This gear turns the hollow input shaft of a robot's base reducer. Heights are from the shaft's end face, on its axis.

- Driven by a pinion of 26 teeth, module 1.25, 20°, 76.25 mm away, which spans −0.5 to +13.5 mm.
- The shaft has a 57.96 mm spigot, 4 mm high, and six M5 threads, 10 mm deep, on a 74 mm circle.
- The gear also carries a 45 × 58 × 7 lip seal, which runs on a fixed tube through the middle.
- The housing leaves a room 128 mm across, with its ceiling at +13.5 mm.
- Peak pinion torque is 7.65 N m; the gear turns at up to 812 rpm, in grease.
- 1,500 a year.

The centre distance fixes the teeth: 2 × 76.25 / 1.25 − 26 = 96. One 58 mm bore does two jobs. Its lower 4 mm centre the gear on the spigot and its top 7 mm hold the seal, so the gear is 12 mm wide.

Peak tooth force is 7.65 / 0.01625 = 471 N. With a form factor of 0.44, root stress is 471 / (12 × 1.25 × 0.44) = 71 MPa. That is low, so case-hardening 16MnCr5 is there for wear. The blank is turned, drilled, hobbed and hardened; the bore is ground afterwards, so that seal and teeth run true.

The ceiling is only 1.5 mm above the gear. The six screw heads therefore sink into counterbores 5.5 mm deep, which leave 3 mm of metal to the bore.

The part in build123d (millimetres):

```python
"""Centre gear."""

import math
from dataclasses import dataclass
from build123d import *

def polar(radius, angle, centre=(0, 0)):
    return centre[0] + radius * math.cos(math.radians(angle)), centre[1] + radius * math.sin(math.radians(angle))


def ring(diameter, count, first=0, centre=(0, 0)):
    return [polar(diameter / 2, first + 360 * k / count, centre) for k in range(count)]


PITCH = {3: 0.5, 4: 0.7, 5: 0.8, 6: 1, 8: 1.25, 10: 1.5, 12: 1.75}  # ISO 261, coarse
CLEAR = {3: 3.4, 4: 4.5, 5: 5.5, 6: 6.6, 8: 9, 10: 11}  # ISO 273, medium
DRILL_POINT = 140
LEAD = 0.5  # lead-in chamfer, and the break on machined edges that a hand meets
WAY = {"+X": (1, 0, 0), "-X": (-1, 0, 0), "+Y": (0, 1, 0), "-Y": (0, -1, 0), "+Z": (0, 0, 1), "-Z": (0, 0, -1)}


@dataclass
class Holes:
    """A pattern of like holes. Their mouths look along `face` and lie at `at` on that axis; spots give the other two coordinates."""
    face: str
    at: float
    spots: list
    d: float
    depth: float
    tap: bool = False
    blind: bool = False
    ream: bool = False
    counterbore: tuple = None
    sink: float = 0
    point: float = DRILL_POINT
    run_out: int = 3  # pitches drilled past a blind thread

    @property
    def drill(self):
        return round(self.d - PITCH[self.d], 2) if self.tap else round(self.d - 0.2, 2) if self.ream else self.d

    @property
    def drill_depth(self):
        return self.depth + (self.run_out * PITCH[self.d] if self.tap else 1 if self.ream else 0)

    def mouths(self, sunk=0):
        axis = "XYZ".index(self.face[1])
        return [Vector(*spot[:axis], self.at, *spot[axis:]) - Vector(WAY[self.face]) * sunk for spot in self.spots]

    def seats(self, lift=0):
        """Where the screws' heads bear."""
        sunk = self.counterbore[1] if self.counterbore else 0
        return [Plane(p, z_dir=WAY[self.face]).location for p in self.mouths(sunk - lift)]

    def threads(self):
        return [{"male": False, "d": self.d, "pitch": PITCH[self.d], "from": tuple(a), "to": tuple(b)} for a, b in zip(self.mouths(), self.mouths(self.depth))]


MODULE, BACKLASH = 1.25, 0.06
CENTRE_TEETH = 96
CENTRE_WIDTH = 12
CENTRE_BORE = 58
CENTRE_HOLES = Holes("+Z", CENTRE_WIDTH, ring(74, 6), CLEAR[5], CENTRE_WIDTH, counterbore=(10, 5.5))
CUT = Mode.SUBTRACT


def level(z):
    """Sketch plane (x, y); its normal is +Z."""
    return Plane.XY.offset(z)


def outline(corners):
    """A polygon of (u, v) corners; a third number rounds that corner."""
    with BuildSketch() as sketch:
        points = [c[:2] for c in corners]
        clockwise = sum(a[0] * b[1] - a[1] * b[0] for a, b in zip(points, points[1:] + points[:1])) < 0
        Polygon(*(points[::-1] if clockwise else points), align=None)
        for u, v, radius in (c for c in corners if len(c) > 2 and c[2]):
            fillet(sketch.vertices().sort_by_distance((u, v, 0))[0], radius)
    return sketch.sketch


def prism(shape, view, start, end, taper=0, mode=Mode.ADD):
    """Extrudes a sketch between two coordinates along the view's axis; a taper narrows it toward the end."""
    plane = view(start)
    with BuildPart(mode=Mode.PRIVATE) as feature:
        extrude(shape.faces(), amount=abs(end - start), dir=(0, 0, 1), taper=taper)
        if plane.z_dir.dot(view(end).origin - plane.origin) < 0:
            mirror(about=Plane.XY, mode=Mode.REPLACE)
    add(plane * feature.part, mode=mode)


def turned(profile, plane=Plane.XY, mode=Mode.ADD):
    """Revolves a (radius, z) profile about the plane's normal."""
    section = Plane(plane.origin, x_dir=plane.x_dir, z_dir=-plane.y_dir) * outline(profile)
    return revolve(section.faces(), Axis(plane.origin, plane.z_dir), mode=mode)


def steps(*stages, lead=LEAD, inside=False):
    """Profile through (diameter, from, to) stages along +Z, with every outer corner chamfered."""
    way, points = -1 if inside else 1, []
    for k, (d, z0, z1) in enumerate(stages):
        free = [not 0 <= n < len(stages) or way * (d - stages[n][0]) > 3 * lead for n in (k - 1, k + 1)]
        points += [(d / 2 - way * lead, z0), (d / 2, z0 + lead)] if free[0] and lead else [(d / 2, z0)]
        points += [(d / 2, z1 - lead), (d / 2 - way * lead, z1)] if free[1] and lead else [(d / 2, z1)]
    return points


def round_body(outside, inside=None, plane=Plane.XY, mode=Mode.ADD):
    """Revolves what lies between an outside and an inside profile, both listed along +Z."""
    return turned(outside + (inside or [(0, outside[0][1]), (0, outside[-1][1])])[::-1], plane, mode)


def hole_profile(h):
    r = h.d / 2
    mouth = h.counterbore[0] / 2 if h.counterbore else r
    points = [(0, 0), (h.sink / 2, 0), (mouth, mouth - h.sink / 2)] if h.sink else [(0, 0), (mouth, 0)]
    if h.counterbore:
        points += [(mouth, -h.counterbore[1]), (r, -h.counterbore[1])]
    points.append((r, -h.depth))
    if not h.blind:
        return points + [(0, -h.depth)]
    if h.drill < h.d:
        points += [(h.drill / 2, -h.depth), (h.drill / 2, -h.drill_depth)]
    return points + [(0, -h.drill_depth - h.drill / 2 / math.tan(math.radians(h.point / 2)))]


def drill(*patterns):
    for holes in patterns:
        with BuildPart(mode=Mode.PRIVATE) as hole:
            turned(hole_profile(holes))
        with Locations(*[Plane(p, z_dir=WAY[holes.face]).location for p in holes.mouths()]):
            add(hole.part, mode=CUT)


def toothed(module, teeth, thin=BACKLASH, addendum=1, dedendum=1.25):
    """Involute outline, 20 degrees, with a tooth on +X."""
    pitch = module * teeth / 2
    base, tip, root = pitch * math.cos(math.radians(20)), pitch + addendum * module, pitch - dedendum * module

    def half(r):
        roll = [math.tan(a) - a for a in (math.acos(base / pitch), math.acos(min(base / r, 1)))]
        return math.degrees((math.pi * module / 2 - thin) / (2 * pitch) + roll[0] - roll[1])

    radii = [max(root, base), pitch, tip]
    with BuildSketch() as sketch:
        with BuildLine():
            for k in range(teeth):
                middle, following = 360 * k / teeth, 360 * (k + 1) / teeth
                for side in (-1, 1):
                    ThreePointArc(*[polar(r, middle + side * half(r)) for r in radii])
                    if root < base:
                        Line(polar(root, middle + side * half(root)), polar(base, middle + side * half(base)))
                ThreePointArc(polar(tip, middle - half(tip)), polar(tip, middle), polar(tip, middle + half(tip)))
                ThreePointArc(polar(root, middle + half(root)), polar(root, (middle + following) / 2), polar(root, following - half(root)))
        make_face()
    return sketch.sketch


def gear_blank(teeth, width, bore):
    return steps((MODULE * (teeth + 2), 0, width)), steps((bore, 0, width), inside=True)


def spur_gear(teeth, width, bore):
    with BuildPart() as part:
        round_body(*gear_blank(teeth, width, bore))
        prism(toothed(MODULE, teeth, addendum=1.1), level, 0, width, mode=Mode.INTERSECT)
    return part.part


with BuildPart() as part:
    add(spur_gear(CENTRE_TEETH, CENTRE_WIDTH, CENTRE_BORE))
    drill(CENTRE_HOLES)

result = part.part
```
